On a drone's tail, a servo moves each control surface through a short rod. Servo arm and horn are both 12 mm long and turn in one plane, with their pivots 56 mm apart.
- At the arm, the rod slides through a 1.25 mm cross-hole in a swivelling stopper, 5 mm in diameter, and is clamped by its screw. The hole is 2.7 mm beside the plane.
- At the horn, it enters a 1.25 mm hole square to the plane. The horn is 1.5 mm thick, centred on the plane, and a push-on washer 0.2 mm thick grips the rod behind it.
- Neutral must be adjustable by a few millimetres at the stopper.
- Arm and horn stand square to the rod at neutral and swing 35° each way. The servo stalls at 180 N mm, which is 15 N in the rod at neutral and 180 / (12 × cos 35°) = 18.3 N at full throw, pushing or pulling.
- Outdoors, uncoated. 200 a year.

Pushing is the worst case. A 1.2 mm steel wire, 56 mm long, buckles at about π² × 190,000 × 0.102 / 56² = 61 N, 3.3 times the stall force at full throw. At 0.8 mm it would buckle at 12 N and fail. The 2.7 mm offset bends the wire with 18.3 × 2.7 = 49 N mm, or about 290 MPa. If the ends tilt freely in their fits, the push also bows the wire and raises this by half, to about 450 MPa, which hard-drawn stainless takes without setting. It also needs no coating outdoors.

One bend does the job. Its centreline radius is 1.8 mm, so the curve ends 0.15 mm before the horn's face and the wire is straight inside the hole. A radius above 1.95 mm would bind there. The bent leg ends 4 mm past the plane, about 3 mm beyond the washer, which leaves room to push it on.

The other end stays straight and runs 7 mm past the arm's pivot. That puts 4.5 mm behind the stopper for trimming neutral.

CAD program (CadQuery, mm):

```python
"""Tail pushrod."""

import cadquery as cq

RUDDER_LINK = 56
ROD_D, ROD_BEND, ROD_X, ROD_LEG, ROD_TAIL = 1.2, 1.8, 2.7, 4, 7  # the tail, less half the stopper's width, is the range of trim
link = RUDDER_LINK

path = (
    cq.Workplane("XY")
    .moveTo(ROD_X, -ROD_TAIL)
    .lineTo(ROD_X, link - ROD_BEND)
    .tangentArcPoint((ROD_X - ROD_BEND, link), relative=False)
    .lineTo(-ROD_LEG, link)
)
rod = cq.Workplane("ZX", origin=(ROD_X, -ROD_TAIL, 0)).circle(ROD_D / 2).sweep(path)

result = rod
```
